Floor of a small cage that carries a pilot's camera on the nose of an aircraft, on rubber. Datum: the aircraft's centre, nose toward −x.

Requirements:
- Two upright walls, 2 mm thick and 92 mm wide, stand on it, with front faces at x = −154 and −120. Each has three tabs, 16 mm wide, at y = 0 and ±26, which pass through.
- The front wall must lift out. Pins through its outer tabs lie against the floor's underside, which is 2 mm below the walls' foot.
- Two rubber dampers with 7.5 mm necks, for 2 mm plate, at (−106, ±41).
- Two M3 bolts of the aircraft, at (−95.8, ±38), come down from above and end level with the floor's upper face. The floor moves on its rubber and must not touch them.
- A foam seat under the camera, 21 mm along x and 30 mm wide, centred on (−136, 5).
- The cage weighs 150 g with its camera; landings reach 3 g.
- 30 a year, used outdoors in dry weather.

At 3 g the whole cage pulls with 0.15 x 3 x 9.81 = 4.4 N, so strength decides little here. Phenolic laminate, 2 mm to suit dampers and pins, is routed in one pass.

Six slots take the walls' tabs. They are 2.1 mm wide, for 0.1 mm of play, and their round ends lie beyond the tab's width, so a square tab enters without filing.

The plate runs about 4 mm past the slots at the front (x = −158) and at the back (x = −114). Only two lugs go on rearward, to x = −100, to reach the dampers. At x = −97 they would reach 0.3 mm under the aircraft's bolts with no gap in height, so the bolts would knock on the floor and bypass the rubber. Ending at x = −100 leaves 2.7 mm to the bolts and 2.25 mm of laminate behind the dampers' holes. The lugs' corners at y = ±51 are rounded by 6 mm, as 7 mm doesn't fit the short edge beside them.

Between the walls a little over a third of the floor is cut away. A bar 30 mm wide stays under the camera, off centre at y = 5, exactly as wide as the foam seat.

CAD program (OpenSCAD, mm):

```openscad
// Cage bottom.

$fn = 96;

PLATE = 2;
SLOT_PLAY = 0.1;  // a tab in its slot
CAGE_FRONT_X = -154;
CAGE_BACK_X = -120;
CAGE_NOSE_X = -158;
CAGE_TAB = 16;
CAGE_TAB_PITCH = 26;
DAMPER_AT = [[-106, 41], [-106, -41]];
DAMPER_NECK = 7.5;
CAMERA_U = -5;
CAGE_WINDOW_X = (CAGE_FRONT_X + CAGE_BACK_X) / 2 + 1;
CAGE_WINDOW = [21, 85];
CAMERA_SEAT = [21, 30];

eps = 0.01;

function unit(v) = v / norm(v);

// The arc that rounds corner p, between its neighbours a and b.
function corner_arc(a, p, b, r) =
    let (
        u = unit(a - p),
        v = unit(b - p),
        half = acos(u * v) / 2,
        centre = p + unit(u + v) * r / sin(half),
        start = p + u * r / tan(half) - centre,
        from = atan2(start[1], start[0]),
        sweep = sign(cross(v, u)) * (180 - 2 * half),
        steps = ceil($fn * abs(sweep) / 360)
    )
    [for (i = [0:steps]) centre + r * [cos(from + sweep * i / steps), sin(from + sweep * i / steps)]];

// A polygon with round corners: [x, y, its own radius].
module rounded(corners) {
    n = len(corners);
    xy = [for (c = corners) [c[0], c[1]]];
    polygon([
        for (i = [0:n - 1])
            each corner_arc(xy[(i + n - 1) % n], xy[i], xy[(i + 1) % n], corners[i][2])
    ]);
}

module tab_slot(tab, thickness) {
    hull()
        for (x = [-tab / 2, tab / 2])
            translate([x, 0])
                circle(d = thickness + SLOT_PLAY);
}

module cage_windows() {
    offset(r = 4) offset(delta = -4)
        difference() {
            translate([CAGE_WINDOW_X, 0])
                square(CAGE_WINDOW, center = true);
            translate([CAGE_WINDOW_X, -CAMERA_U])  // a bar under the camera
                square([CAGE_WINDOW[0] + 2 * eps, CAMERA_SEAT[1]], center = true);
        }
}

// rear: its corners behind the dampers, on +y
module cage_deck(rear) {
    side = concat([[CAGE_NOSE_X, 47, 6], [-108, 52, 20]], rear);
    difference() {
        rounded([
            each side,
            for (i = [len(side) - 1:-1:0]) [side[i][0], -side[i][1], side[i][2]]
        ]);
        cage_windows();
        for (x = [CAGE_FRONT_X, CAGE_BACK_X], k = [-1:1])
            translate([x + PLATE / 2, k * CAGE_TAB_PITCH])
                rotate(90)
                    tab_slot(CAGE_TAB, PLATE);
        for (at = DAMPER_AT)
            translate(at)
                circle(d = DAMPER_NECK);
    }
}

linear_extrude(height = PLATE)
    cage_deck([[-100, 51, 6], [-100, 32, 7], [-114, 30, 4]]);  // the lugs end short of the aircraft's bolts
```
